The electronics of a survey drone hang in levels under a deck, joined by posts at their corners. Two of those levels need a carrier: one for the flight controller, one for a speed controller and a regulator. One shape for both is welcome. Positions are in mm from the carrier's centre.

- Posts with M3 threads stand at the corners of a 64 x 84 rectangle.
- The flight controller (75 g) sits on a foam pad 40 x 58 in the middle.
- The speed controller (62 g, 34 x 70) has two M3 threads at x -15, y ±22; the regulator (30 g, 24 x 56) has two at x 21, y ±22.
- A live circuit board lies 10 from one carrier and 25 from the other, so the carrier must not conduct.
- Stay within 100 x 110; cables pass on both sides.
- Landings at 1 m/s; units run warm.
- 400 carriers a year.

A bare metal plate this close to a live board invites a short, so I choose phenolic laminate. It insulates, stays flat when warm and does not creep much under a screw head. At 2 mm it carries less than 0.1 kg of equipment on four posts.

The outline is 76 x 96 mm with 5 mm corners. That leaves 4.3 mm of material outside the nearest post holes and clear space for cables at the sides. All eight holes are 3.4 mm for M3: four for the posts and two for each unit. The speed controller and regulator lie side by side with 7 mm between them.

The flight controller needs no holes, since its pad sticks to the plate. One drawing therefore serves both levels, and the four unit holes simply stay empty on one of them. A 44 x 24 mm opening in the middle leaves the pad 17 mm at each end to stick to. A router with a 2 mm cutter makes outline, opening and holes in one clamping. I rule out laser cutting: it chars phenolic resin, and the carbon it leaves on the edges and in the holes conducts.

CAD program (CadQuery, mm):

```python
"""Stack deck. Carries the flight controller on one level, the pusher's controller and the regulator on another."""

import cadquery as cq

M3_CLEAR = 3.4
PLATE = 2
STACK_PITCH = (64, 84)
DECK = (76, 96)
PUSHER_ESC_X = -15
REGULATOR_X = 21
UNIT_PITCH = 44


def corners(pitch, y=0):
    return [(a * pitch[0] / 2, y + b * pitch[1] / 2) for a in (1, -1) for b in (-1, 1)]


unit_holes = [(x, side * UNIT_PITCH / 2) for x in (PUSHER_ESC_X, REGULATOR_X) for side in (-1, 1)]

window = cq.Workplane("XY").rect(44, 24).extrude(PLATE).edges("|Z").fillet(6)

deck = (
    cq.Workplane("XY")
    .rect(*DECK)
    .extrude(PLATE)
    .edges("|Z")
    .fillet(5)
    .cut(window)
    .pushPoints(corners(STACK_PITCH) + unit_holes)
    .circle(M3_CLEAR / 2)
    .cutBlind(PLATE)
)

result = deck
```
